This is the surface on which a kitchen scale's user sets bowls, and it goes into the sink after use.

- It rests on a plastic carrier, 138.2 mm square and 7 mm deep, with 5 mm corners in plan and a 2.5 mm radius round its top edge. The carrier supports it over the whole top and should be hidden by it.
- The fixed housing lies 12.5 mm below the carrier's top. Nothing may touch it, so keep at least 3 mm away.
- Bowls have bases up to 120 mm across and weigh up to 600 g filled. A hand may lean on the edge with 50 N.
- It must lift off without tools, drop back without aiming, and have no edge that cuts.
- Food acids, salt and washing-up water.
- 50,000 a year; our press does one draw.

Salt, acids and washing call for stainless steel, and since the carrier backs the whole top, 0.5 mm of grade 304 is enough. The pan is a shallow tray, 140 mm square, blanked from brushed coil, drawn once and trimmed.

Its skirt does the locating: 0.4 mm of play on each side lets it drop on easily and lift off by hand. At 8 mm deep, it ends 0.5 mm below the carrier and hides it, and still stands 5 mm above the housing.

One draw sets the radii. Inside, the top edge has 2 mm, four times the sheet, and the corners in plan 5 mm, ten times the sheet. The top edge thus stays clear of the carrier's larger radius, and the pan lies flat. There are no holes, so spills run over the rim. The trimmed rim is sharp and is run round a brush wheel by hand, a cost I accept.

The model, in FreeCAD:

```python
"""Pan."""

import FreeCAD as App
import Part
from FreeCAD import Vector

PAN = 140
PAN_H = 8
PAN_R = 5.5
PAN_EDGE_R = 2.5
PAN_T = 0.5


def pan_form(inset, height=PAN_H):
    """The pan's solid form, inset from its outside; its top lies on z = 0."""
    side = PAN - 2 * inset
    form = Part.makeBox(side, side, height - inset, Vector(-side / 2, -side / 2, -height))
    corners = [e for e in form.Edges if abs(e.Vertexes[0].Z - e.Vertexes[-1].Z) > 0.001]
    form = form.makeFillet(PAN_R - inset, corners)
    rim = [e for e in form.Edges if all(v.Z > -inset - 0.001 for v in e.Vertexes)]
    return form.makeFillet(PAN_EDGE_R - inset, rim)


result = pan_form(0).cut(pan_form(PAN_T))
Part.show(result)
```
